The soldered side of a mains circuit board faces an earthed aluminium floor 4.8 mm away. A barrier has to lie on that floor. Positions are from the centre, seen from the motor's side, with x toward the cable entries.

- Floor: flat to radius 47.6.
- Four posts at radius 42, at 40, 130, 220 and 328°, each 9.5 mm across with its root fillet.
- An earth boss, 12 mm wide with its root fillet, from x = 37.5 out to the wall.
- Three resin heads, 8.5 mm across, at radius 26.1, at 220, 260 and 300°.
- A rubber cap in the centre, 25 mm across, which must stay removable.
- A power module, 12 by 29 mm, centred at (-24, 6), must pass its heat straight to the floor. It ends 1.5 mm short of it, and a thermal pad of the same 12 by 29 mm, with 2 mm corners, fills that gap.
- About 325 V DC; floor warm in service.
- Placed by hand, 50,000 a year.

A flat barrier with many openings suits a steel-rule die, which cuts the outline and all holes in one stroke. I choose self-adhesive polyester film, 0.5 mm thick. It withstands far more than 325 V, is stiff enough to place by hand and needs no fixings.

The sheet is 95 mm across, so it just clears the fillet at the wall. At the posts it has slots 10 mm wide that run out through the edge, and a round notch of 7 mm radius clears the earth boss and all but the thin edge of its root fillet.

The holes for the resin heads are 9 mm, and the centre hole is 26 mm, so the cap's flange can be reached with the sheet in place.

The module gets a window of 12.5 by 29.5 mm with 2 mm corners, because film under it would block the heat. The narrowest web, between this window and a resin head's hole, is about 3.5 mm, wide enough to stay flat in handling.

The model, in FreeCAD:

```python
"""Insulating sheet."""

import math
import FreeCAD as App
import Part
from FreeCAD import Vector

PIN_R = 26.1
PIN_ANGLES = (300, 260, 220)
RIVET_D = 8.5
ROOT_FILLET = 1
POST_R = 42
POST_D = 7.5
POST_ANGLES = (40, 130, 220, 328)
EARTH_R = 43.5
BOARD_R = 47.5
NOTCH_R = 7
MODULE_AT = (-24, 6)
THERMAL_PAD = (12, 29, 1.5)
PAD_CORNER = 2
SHEET_T = 0.5
CAP_R = 12.5


def polar(r, angle):
    return Vector(r * math.cos(math.radians(angle)), r * math.sin(math.radians(angle)), 0)


PINS = [polar(PIN_R, a) for a in PIN_ANGLES]
EARTH = Vector(EARTH_R, 0, 0)

cutters = [Part.makeCylinder(NOTCH_R, SHEET_T, EARTH)]

# Post slot along +x, round at its inner end and open at the rim
r = (POST_D + 2 * ROOT_FILLET + 0.5) / 2
x_out = 2 * BOARD_R - POST_R
inner_end = Part.Arc(Vector(POST_R, r, 0), Vector(POST_R - r, 0, 0), Vector(POST_R, -r, 0)).toShape()
sides = Part.makePolygon([
    Vector(POST_R, -r, 0),
    Vector(x_out, -r, 0),
    Vector(x_out, r, 0),
    Vector(POST_R, r, 0),
])
slot = Part.Face(Part.Wire([inner_end] + sides.Edges)).extrude(Vector(0, 0, SHEET_T))
cutters += [slot.rotated(Vector(0, 0, 0), Vector(0, 0, 1), a) for a in POST_ANGLES]

cutters += [Part.makeCylinder(RIVET_D / 2 + 0.25, SHEET_T, p) for p in PINS]
cutters.append(Part.makeCylinder(CAP_R + 0.5, SHEET_T))

# Window for the thermal pad
pad_x = THERMAL_PAD[0] + 0.5
pad_y = THERMAL_PAD[1] + 0.5
window = Part.makeBox(pad_x, pad_y, SHEET_T, Vector(MODULE_AT[0] - pad_x / 2, MODULE_AT[1] - pad_y / 2, 0))
corners = [e for e in window.Edges if abs(e.CenterOfMass.z - SHEET_T / 2) < 1e-6]
cutters.append(window.makeFillet(PAD_CORNER, corners))

sheet = Part.makeCylinder(BOARD_R, SHEET_T).cut(cutters)

result = sheet
Part.show(result)
```
